At the top of its travel, a lifting carriage has to interrupt a slotted optical switch so that the controller knows its height. Measured from the midpoint between two M3 screws, 16 mm apart, on the outer face of the carriage's belt clamp, the switch's 5 mm slot is centred 18 mm to the side; it runs from 2.1 to 11.1 mm out from that face and from 30 to 36 mm up, where a plate closes it. The carriage can overrun by 1 mm, and a pulley fork hangs in front of the clamp from 17 mm up, reaching 10.5 mm to either side. Halfway down, the carriage passes a counterweight, whose face lies 10.2 mm out from the clamp's and reaches 22.5 mm to either side; there is no load but the carriage's motion, and 200 are wanted yearly.

Only a thin leaf has to reach the slot, so this is 1 mm galvanised steel, cut by laser with a single bend. It lies on the belt clamp and shares its two screws, which saves threads in the carriage.

From the clamp the sheet runs sideways and then up past the pulley fork. It is cut away to 11.2 mm from the middle there, which leaves 0.7 mm beside the fork. The bend turns the leaf outward into the slot's centre plane, with 2 mm free on each side.

Its top stands 34 mm above the screws. At home it is 4 mm inside the switch, and after the 1 mm overrun it is still 1 mm short of the plate. The leaf reaches 7.5 mm into the slot's depth, so small errors in mounting don't uncover the beam. It ends 9.6 mm out from the clamp, which leaves 0.6 mm to the passing counterweight, so it can't be made longer. The bend also stiffens the tall strip.

The part in build123d (millimetres):

```python
"""Home flag. The midpoint between the screws, on the clamp's outer face, is at x 4.11, y 0, z 12; -x points out from that face, +y to the switch's side and +z up."""

import math
from build123d import *

CUT = Mode.SUBTRACT


def grid(us, vs):
    return [(u, v) for u in us for v in vs]


def pair(half, middle=0):
    return middle - half, middle + half


CLEAR = {2.5: 2.9, 3: 3.4, 3.5: 4, 4: 4.5, 5: 5.5}
BELT_PITCH = 2
TEETH = (20, 120)
SMALL_R, LARGE_R = (round(n * BELT_PITCH / math.tau - 0.254, 2) for n in TEETH)
CARRIAGE_H = 45
CLAMP_SIZE = (2, 24, 20)
CLAMP_Z = 12
CLAMP_Y = 8
FORK_SIZE = (11, 21, 19)
HOME_X, HOME_Y, FLAG_T = 2, 18, 1


def plane_x(x):
    return Plane.YZ.offset(x)


def plane_y(y):
    return Plane.XZ.offset(-y)


def plane_z(z):
    return Plane.XY.offset(z)


def block(xs, ys, zs, mode=Mode.ADD):
    with Locations((min(xs), min(ys), min(zs))):
        Box(*(max(s) - min(s) for s in (xs, ys, zs)), align=Align.MIN, mode=mode)


def rounds(plane, spots, d, length, mode=Mode.ADD):
    """Round bosses that rise from the plane, or sink behind it."""
    with Locations(*[plane.location * Pos(u, v, length / 2) for u, v in spots]):
        Cylinder(d / 2, abs(length), mode=mode)


def holes(plane, spots, d, depth=None):
    """Holes from the plane; without a depth they pierce a sheet that lies on either side of it."""
    rounds(plane if depth else plane.offset(-2.5), spots, d, depth or 5, CUT)


def folded(line, t):
    """The section of a sheet that lies to the left of the line, with an inside radius of its thickness."""
    points = [Vector(*p) for p in line]
    left = [Vector(a.Y - b.Y, b.X - a.X).normalized() for a, b in zip(points, points[1:])]
    other = [p + (m + n) * (t / (1 + m.dot(n))) for p, m, n in zip(points, left[:1] + left, left + left[-1:])]
    with BuildSketch() as section:
        Polygon(*points, *other[::-1], align=None)
        for k in range(1, len(points) - 1):
            outer, inner = (points[k], other[k])[::1 if left[k - 1].cross(left[k]).Z > 0 else -1]
            fillet(section.vertices().sort_by_distance(outer)[0], 2 * t)
            fillet(section.vertices().sort_by_distance(inner)[0], t)
    return section.sketch


def fold(axis, line, t, span):
    """A folded strip that runs along the axis; the line is in the two other coordinates."""
    plane = {"x": plane_x(min(span)), "y": plane_y(max(span)), "z": plane_z(min(span))}[axis]
    extrude(plane * folded(line, t), amount=max(span) - min(span), dir=plane.z_dir)


face, side = SMALL_R - CLAMP_SIZE[0], HOME_Y + FLAG_T / 2
with BuildPart() as part:
    fold("z", [(face, 0), (face, side), (HOME_X - 7.5, side)], FLAG_T, (CLAMP_Z - 6, CARRIAGE_H + 1))
    block((face - FLAG_T, face), (-CLAMP_Y - 5, 1), pair(6, CLAMP_Z))
    block((face - FLAG_T, face), (0, FORK_SIZE[1] / 2 + 0.7), (CLAMP_Z + 6, CARRIAGE_H + 1), CUT)
    holes(plane_x(face), grid(pair(CLAMP_Y), [CLAMP_Z]), CLEAR[3])

result = part.part
```
